This part carries the left leg of a walking toy. One per toy, 100,000 a year.

Datum: the hip axis; x from the toy's middle, y along the body toward the tail, z square to it. It is fixed to two posts of the gear case, 5.3 mm thick with screw holes, that end at x = 19.6, at (-11, -23) and (27, -6). A crank's journal, 7 mm across, turns at (12.5, -21.7) between x = 33 and 42; a 14.4 mm disc follows to 45.

The leg's face is at x = 46. Its bore narrows from 7.0 to 6.85 mm at 54.8. A level link with a 6.6 mm eye, x = 54 to 59, swings about (-7.9, -10.3), reached through a window in the leg that is 11.4 mm wide. Both must come off for repair.

The part also fills a 37 × 39 mm opening in the body's side, from y = -14 to 23 and z = -32 to 7. A child's 67 N on the toes puts 310 N on the link's bearing and about 240 N on the hip, both upright, which is 30° forward of z, as the body leans.

The link's bearing and the hip post decide this part: 310 N and 240 N act far outside the body. I mould the plate in PA6 with 30% glass, 1.6 mm thick, with both posts in one piece with it. It bears about 110 MPa even when damp.

The link's pillar is 10 mm thick to pass the window, then steps to 6.4 mm for the eye. A rim 5.2 mm high fills the body's opening, and ribs tie the pillar to it up to x = 45.1. Only 11.4 mm then bends: 310 × 11.4 over a section modulus of 96 mm³ is 37 MPa. That would be thin for ABS; this nylon bears about three times as much. It is still tested.

The hip post is 6.8 mm and tapers as the leg's bore does. Its bending depends on how much the leg's face helps, so it is tested too. Without that help, the leg's load at x = 56.5 gives 240 × 10.5 over a section modulus of 29 mm³, or 86 MPa. That is about twice what ABS bears, and the reason for the glass-filled nylon, which has 24 MPa to spare. The right leg's plate is this one's mirror image, so I ask its designer for the same nylon. Both posts are cored from behind against sink marks, and take a washer-head screw in the end that keeps leg and link on.

The crank's bearing is narrowest in the middle, 7.15 mm, so both halves of the mould pull free. Glass wears the softer plastics that run on it, so this bearing and both posts get silicone grease, which doesn't harm the ABS of leg and link. Two deep screw wells reach in to the case's posts and socket over their ends.

The part in build123d (millimetres):

```python
"""Hip plate left, moulded in PA6 with 30% glass for the hip post's sake."""

import functools
import math
from build123d import *

WALL = 1.6
DRAFT = 0.015  # mm a mm, on pads and side walls
PIN_DRAFT = 0.01  # on bosses and ribs and in wells
GAP = 0.15  # between pieces that only meet
PILOT, CLEAR, POST_D, WELL_D, WELL_BOSS = 2, 3, 5.4, 5.6, 8.4
WELL_FLOOR, SOCKET = 1.8, 0.8
LEAN = 30
CRANK_DROP = 25  # from the hips down to the crankshaft
LINK_AT = (-12, -5)  # the level link's pins, from hip and ankle, with the toy upright; LEAN turns them to the body
JOURNAL_D = 7
CRANK_X = (33, 42, 45, 51)
STANDOFFS = [(-11, -23), (27, -6)]
PLATE = [(-16.5, 8.5, 3), (-16.5, -28.5, 4), (1, -28.5, 1), (5, -32.2, 3), (22.5, -32.2, 9), (23, -20, 2), (32.5, -12, 3), (32.5, 8.5, 3)]
PLATE_RIM = [(-13.5, 0), (-13, -15, 4), (5.5, -31.9, 9), (22.4, -31.9, 9.5), (23.2, 0), (14, 7, 3), (-9, 7, 3)]
PLATE_X = 40.2
RIM_X = 45.4
HIP_POST, HIP_POST_X, LINK_POST, LINK_POST_X, LINK_PILLAR = 6.8, 55, 6.4, (53.8, 59.2), 10
ROD_X = -17
ROD_T = 3.2
LEG_X = 46
SIDE = Plane.YZ  # sketches in y and z, pulled along x
CUT = Mode.SUBTRACT


def sin(angle):
    return math.sin(math.radians(angle))


def cos(angle):
    return math.cos(math.radians(angle))


def spun(point, angle):
    return point[0] * cos(angle) - point[1] * sin(angle), point[0] * sin(angle) + point[1] * cos(angle)


CRANK_AT = spun((0, -CRANK_DROP), LEAN)
LINK_POST_AT = spun(LINK_AT, LEAN)
PLATE_BACK = PLATE_X - WALL
STANDOFF_X = -ROD_X + ROD_T / 2 + 0.2 + SOCKET  # where the hip plates seat on the case


def inset(corners, by):
    """Corners (a, b, radius) with each edge moved inward: by is one size, or one for each edge."""
    points = [Vector(*c[:2]) for c in corners]
    hand = math.copysign(1, sum(p.cross(q).Z for p, q in zip(points, points[1:] + points[:1])))
    by = by if isinstance(by, list) else [by] * len(points)
    moved = []
    for k, corner in enumerate(corners):
        a, b = (points[k] - points[k - 1]).normalized(), (points[(k + 1) % len(points)] - points[k]).normalized()
        turn = a.cross(b).Z * hand
        spot = points[k] + (b * by[k - 1] - a * by[k]) / turn
        radius = max(corner[2] - math.copysign(1, turn) * min(by[k - 1], by[k]), 0.2) if corner[2:] and corner[2] else 0
        moved.append((spot.X, spot.Y, radius))
    return moved


def outline(corners, by=0):
    """A closed line through corners, each rounded by its radius."""
    corners = inset(corners, by)
    points, bends = [Vector(*c[:2]) for c in corners], []
    for k, spot in enumerate(points):
        a, b = (points[k - 1] - spot).normalized(), (points[(k + 1) % len(points)] - spot).normalized()
        half, radius = a.get_angle(b) / 2, corners[k][2]
        reach = radius * cos(half) / sin(half)
        bends.append((spot + a * reach, spot + (a + b).normalized() * (radius / sin(half) - radius), spot + b * reach))
    edges = []
    for k, bend in enumerate(bends):
        if corners[k][2]:
            edges.append(Edge.make_three_point_arc(*bend))
        edges.append(Edge.make_line(bend[2], bends[(k + 1) % len(bends)][0]))
    return Wire(edges)


def slab(corners, levels, plane=Plane.XY):
    """An outline lofted straight through levels (height, inset): drafted walls and bevels."""
    return Solid.make_loft([plane.offset(high) * outline(corners, by) for high, by in levels], ruled=True)


def pad(corners, root, tip, plane=Plane.XY, by=0):
    """An outline drawn from its root to its tip, with draft."""
    return slab(corners, [(root, by), (tip, by + abs(tip - root) * DRAFT)], plane)


def box(a0, a1, b0, b1, radius=0):
    return [(a0, b0, radius), (a1, b0, radius), (a1, b1, radius), (a0, b1, radius)]


def about(at, long, wide, radius=0):
    return box(at[0] - long / 2, at[0] + long / 2, at[1] - wide / 2, at[1] + wide / 2, radius)


def prism(corners, start, end, plane=Plane.XY, by=0):
    return Solid.extrude(Face(plane.offset(start) * outline(corners, by)), plane.z_dir * (end - start))


def rib(corners, tip, root, plane=Plane.XY, by=0):
    """An outline at its tip, which widens toward its root."""
    return slab(corners, [(tip, by), (root, by - abs(root - tip) * PIN_DRAFT)], plane)


def turned(steps, at=(0, 0), plane=Plane.XY):
    """A round solid through steps (height, diameter), standing at a place on the plane."""
    points = [(0, 0, steps[0][0]), *((d / 2, 0, high) for high, d in steps if d), (0, 0, steps[-1][0])]
    return (plane.location * Pos(*at)) * Solid.revolve(Face(Wire.make_polygon(points)), 360, Axis.Z)


def half_section(steps):
    """The sketch of a round feature about x, through steps (x, diameter)."""
    with BuildSketch() as section:
        Polygon((steps[0][0], 0), *((x, d / 2) for x, d in steps), (steps[-1][0], 0), align=None)
    return section.sketch


def peg(d, tip, root, at=(0, 0), plane=Plane.XY, draft=PIN_DRAFT):
    """A boss or core pin, d across at its tip and wider toward its root."""
    return turned([(tip, d), (root, d + 2 * draft * abs(root - tip))], at, plane)


def pin(d, start, end, at=(0, 0), plane=Plane.XY):
    return turned([(start, d), (end, d)], at, plane)


def pilot(mouth, end, at=(0, 0), plane=Plane.XY):
    """The hole that a tapping screw cuts its thread in, narrowing with the core pin's draft."""
    return peg(PILOT + 0.1, mouth, end, at, plane, -PIN_DRAFT)


def well_boss(at, joint, mouth, plane=Plane.XY):
    """The boss round a screw well, with a socket for the gear case's post."""
    way = math.copysign(1, mouth - joint)
    return peg(WELL_BOSS, joint - way * SOCKET, mouth, at, plane).cut(pin(POST_D + 2 * GAP, joint, joint - way * 2, at, plane)).solid()


def well(at, joint, mouth, plane=Plane.XY, hole=CLEAR):
    """The room for a screw and its driver."""
    way = math.copysign(1, mouth - joint)
    seat = joint + way * WELL_FLOOR
    return turned([(joint - way * 0.5, hole), (seat, hole), (seat, WELL_D), (mouth, WELL_D + 2 * PIN_DRAFT * abs(mouth - seat))], at, plane)


def joined(*solids):
    return Compound(solids[0].fuse(*solids[1:]).solids())


def common(*solids):
    return functools.reduce(lambda a, b: Compound(a.intersect(b).solids()), solids)


def less(solid, *cuts):
    return Compound(solid.cut(*cuts).solids())


def post_cores(by=0):
    back = PLATE_BACK - 1
    return [peg(HIP_POST - 3.6 + by, HIP_POST_X - 8.2 + by, back, plane=SIDE), peg(LINK_POST - 1.2 + by, LINK_POST_X[1] - 8.4 + by, back, LINK_POST_AT, SIDE)]


@functools.cache
def make_hip_plate_left():
    back, thigh, (shoulder, end) = PLATE_BACK, LEG_X - 0.3, LINK_POST_X
    with BuildPart() as plate:
        add(pad(PLATE, back, PLATE_X, SIDE))
        add(less(pad(PLATE_RIM, PLATE_X, RIM_X, SIDE), rib(PLATE_RIM, PLATE_X, RIM_X + 1, SIDE, 1.4)))  # the rim that fills the belly's notch
        add(turned([(CRANK_X[0] + 1, JOURNAL_D + 3), (back, JOURNAL_D + 3.2), (CRANK_X[1] - 0.3, JOURNAL_D + 3)], CRANK_AT, SIDE))  # crank bearing
        revolve(half_section([(back, HIP_POST + 2.8), (thigh, HIP_POST + 2.6), (thigh, HIP_POST + 0.6), (LEG_X, HIP_POST),
                              (HIP_POST_X - 0.3, HIP_POST - 0.18), (HIP_POST_X, HIP_POST - 0.7)]), Axis.X)
        add(turned([(back, LINK_PILLAR + 0.3), (shoulder, LINK_PILLAR), (shoulder, LINK_POST), (end - 0.3, LINK_POST - 0.12), (end, LINK_POST - 0.7)], LINK_POST_AT, SIDE))
        y, z = LINK_POST_AT
        webs = [about((0, 0), 60, WALL), about((0, 0), WALL, 80), about((y - 4, z), 4, 7), box(y, 0, z - WALL / 2, z + WALL / 2), box(y - WALL / 2, y + WALL / 2, -30, 0)]
        add(common(joined(*(rib(web, RIM_X - 0.3, PLATE_X, SIDE) for web in webs)), prism(PLATE_RIM, PLATE_X, RIM_X, SIDE, 0.7)))  # tie the posts to the rim
        add([well_boss(at, STANDOFF_X, back, SIDE) for at in STANDOFFS])
        add([well(at, STANDOFF_X, PLATE_X, SIDE) for at in STANDOFFS], mode=CUT)
        add(turned([(CRANK_X[0], JOURNAL_D + 0.28), (back, JOURNAL_D + 0.15), (CRANK_X[2], JOURNAL_D + 0.3)], CRANK_AT, SIDE), mode=CUT)
        add([*post_cores(), pilot(HIP_POST_X, HIP_POST_X - 7, plane=SIDE), pilot(end, end - 7, LINK_POST_AT, SIDE)], mode=CUT)
    return plate.part


result = make_hip_plate_left()
```
